Where the upper and lower skins of a drone's wing meet at the front, their thin edges cannot be joined to each other. A piece behind them has to tie them together, so that the wing resists twisting.

- Datum: the leading edge at the root, which sweeps back 33.8 degrees.
- Span covered: from a rib face 3 mm outboard to the next length, which starts at 290 mm.
- The skins' inner faces, with their glue, lie 0.75 mm under the wing's surface. The wing is about 52 mm thick at the root and 34 mm at the joint.
- A foam core begins 7.15 mm behind the leading edge, measured square to it.
- Shear to pass from skin to skin: 6 N per mm of edge.
- It should weigh little and keep the nose's shape when handled.
- Yearly need: 200.

The glue sets the depth. With 7 mm or more of lap on each skin, 6 N/mm gives at most 0.86 MPa in the joint. Ending the piece 7 mm behind the leading edge achieves that, because the surface curves and its developed length is greater than its depth.

The section changes all along the taper, so a bent strip or an extrusion would not fit. Sintered nylon follows it without tooling.

I make it a channel, open toward the core. Its walls are about 1.3 mm at the nose and above; the lower one thins to about 1.0 mm at its rim. A solid nose would only add mass far from where it helps. An open channel could flatten under a thumb, so both ends are closed and five ribs stand between them, all 1.6 mm thick. They divide it into six bays of about 48 mm across the span. Rims and ribs end on one flat face, which is glued to the foam. The open back also lets unsintered powder fall out.

CAD program (FreeCAD, mm):

```python
"""Left inner leading edge."""

import math
import FreeCAD as App
import Part
from FreeCAD import Vector

GLUE = 0.15
PLY = 3
UPPER, LOWER = 1, -1
RIB_THICK = 1.6
PANEL, ROOT_CHORD, TIP_CHORD, TIP_SETBACK = 592, 462, 132, 396
WASHOUT, REFLEX = 6.5, 5  # the wedge in which each section ends is turned up
POLE_STATIONS = (0, 0, 0.13, 0.45, 0.75, 1)  # Bezier poles of the section, as shares of the chord ahead of the hinge spar
POLE_HEIGHTS = {UPPER: ((30, 52, 46), (8, 19, 13)), LOWER: ((13, 21, 14), (4, 2, 3))}  # at root and tip
SKIN = 0.6
ELEVON_CHORD = 37
HINGE_HEIGHT = 6
EDGE_THICK = 2 * SKIN
HINGE_SPAR = (-15.5, -3.5)
NOSE_DEPTH, NOSE_WALL, NOSE_BAYS, NOSE_JOINT = 7, 1.3, 6, 290  # sintered in two lengths
HINGE_SWEEP = math.degrees(math.atan2(TIP_SETBACK + TIP_CHORD - ROOT_CHORD, PANEL))
NOSE_SWEEP = math.degrees(math.atan2(TIP_SETBACK, PANEL))
TIP_DROP = TIP_CHORD * math.tan(math.radians(WASHOUT)) - ELEVON_CHORD * math.tan(math.radians(REFLEX))  # of the leading edge
INSIDE = SKIN + GLUE  # how far ribs and cores lie under the wing's surface


def wedge(v):
    """Half the thickness of the straight wedge in which the section ends."""
    return (HINGE_HEIGHT - (HINGE_HEIGHT - EDGE_THICK) * v / ELEVON_CHORD) / 2


def on_wedge(v, side, inset=0):
    """The height of the wedge's upper or lower face, v behind the hinge."""
    return v * math.tan(math.radians(REFLEX)) + side * (wedge(v) - inset)


def leading_edge(x):
    return TIP_SETBACK * x / PANEL


def behind_hinge(x, v):
    """The y, at span station x, of the line that lies v behind the hinge."""
    sweep = math.radians(HINGE_SWEEP)
    return ROOT_CHORD + x * math.tan(sweep) + (v - ELEVON_CHORD) / math.cos(sweep)


def poles(x, side, inset):
    """Poles of the upper or lower curve at station x, from the leading edge to the hinge spar."""
    front, rear, hinge = leading_edge(x), behind_hinge(x, HINGE_SPAR[0]), behind_hinge(x, 0)
    stations = [front + share * (rear - front) for share in POLE_STATIONS]
    rises = [0, *(root + (tip - root) * x / PANEL - inset for root, tip in zip(*POLE_HEIGHTS[side]))]
    heights = [side * rise - TIP_DROP * x / PANEL * (hinge - y) / (hinge - front) for y, rise in zip(stations, rises)]
    heights += [on_wedge((y - hinge) * math.cos(math.radians(HINGE_SWEEP)), side, inset) for y in stations[-2:]]
    return [Vector(x, y + 1.2 * inset * (y == front), z) for y, z in zip(stations, heights)]


def wing_curve(points):
    """One side of the section, from the leading edge to the hinge spar."""
    curve = Part.BezierCurve()
    curve.setPoles(points)
    return curve.toShape()


def wing_section(x, inset=0):
    upper, lower = (poles(x, side, inset) for side in (UPPER, LOWER))
    return Part.Wire([wing_curve(upper), Part.makeLine(upper[-1], lower[-1]), wing_curve(lower)])


def wing_body(x0, x1, inset=0):
    """A loft from x0 to x1 through sections that stand 40 apart at most."""
    bays = math.ceil((x1 - x0) / 40)
    return Part.makeLoft([wing_section(x0 + (x1 - x0) * k / bays, inset) for k in range(bays + 1)], True)


def nose_channel(x0, x1):
    """A length of the channel under the leading edge, with x along that edge. It is open aft, where its rims and ribs lie on the core."""
    unswept = (Vector(0, 0, 0), Vector(0, 0, 1), -NOSE_SWEEP)
    hollow = wing_body(x0 + RIB_THICK, x1 - RIB_THICK, INSIDE + NOSE_WALL)
    ribs = []
    for k in range(1, NOSE_BAYS):
        x = x0 + (x1 - x0) * k / NOSE_BAYS
        ribs.append(Part.makeBox(RIB_THICK, 2 * PANEL, 100, Vector(x - RIB_THICK / 2, -PANEL, -50)))
    hollow = hollow.cut(ribs)

    channel = wing_body(x0, x1, INSIDE).rotated(*unswept)
    channel = channel.common(Part.makeBox(2 * PANEL, PANEL, 200, Vector(-PANEL, NOSE_DEPTH - PANEL, -100)))
    return channel.cut(hollow.rotated(*unswept))


result = nose_channel(PLY + GLUE, NOSE_JOINT - GLUE / 2)
Part.show(result)
```
